- Carries a motor driver under the frame of an electric skate, passes its heat to the steel frame, and closes the bay from below.
- Datum: the middle of the bay, on the ribs' lower edges, 35 mm above the floor.
- Two ribs run across, each 12 mm thick, with their middles at ±50 mm. Their edges can be tapped.
- Two webs close the bay's ends, 232 mm apart.
- Driver: 150 × 80 × 38 mm and 0.85 kg, sealed, cooled through its foot. Foot holes for M4 are on a 164 × 60 mm pattern.
- The driver is screwed down and connected before the plate goes up.
- At least 12 mm must stay free above the floor.
- Dust, swarf and oil come from below.
- 300 a year.

Heat is the main concern, so the plate is aluminium and is left uncoated. A 2 mm sheet of 5052-H32 carries a driver of only 0.85 kg.

It measures 228 by 114 mm. This covers both ribs fully and leaves 2 mm to each web, so the same sheet keeps most of the dirt out of the bay. It does not shut it alone: at each web a slot of 2 by 88 mm stays open between the ribs, wide enough for dust, fine swarf and oil. A bead of oil-resistant sealant must close both slots from below once the plate is up. It needs no bends: laser cutting and tumbling finish it.

Four 6.6 mm holes, 144 by 100 mm apart, take M6 screws into the middles of the ribs' edges. Four 5.4 mm holes on the driver's 164 by 60 mm pattern take self-clinching M4 nuts. With these the driver is screwed on from above at the bench, and nobody has to hold loose nuts underneath. The plate's underside is 33 mm above the floor.

The part in build123d (millimetres):

```python
"""Driver plate. Its underside lies on z = 0, so the datum on the ribs' lower edges is at z = 2."""

from build123d import *

PLATE_T = 12
WEB_X = 116
RIB_Y = 44
RIB_SCREW_X = 72
SHEET = 2
CLINCH_HOLE_D = 5.4
DRIVER_HOLES = (164, 60)


def grid(centre, pitch):
    """The four corners of a hole pattern."""
    return [(centre[0] + u * pitch[0] / 2, centre[1] + v * pitch[1] / 2) for u in (1, -1) for v in (1, -1)]


DRIVER_SCREWS = grid((0, 0), DRIVER_HOLES)
RIB_SCREWS = grid((0, 0), (2 * RIB_SCREW_X, 2 * RIB_Y + PLATE_T))

with BuildPart() as plate:
    with BuildSketch():
        RectangleRounded(2 * WEB_X - 4, 2 * (RIB_Y + PLATE_T) + 2, 6)
        for places, d in ((RIB_SCREWS, 6.6), (DRIVER_SCREWS, CLINCH_HOLE_D)):
            with Locations(*places):
                Circle(d / 2, mode=Mode.SUBTRACT)
    extrude(amount=SHEET)

result = plate.part
```
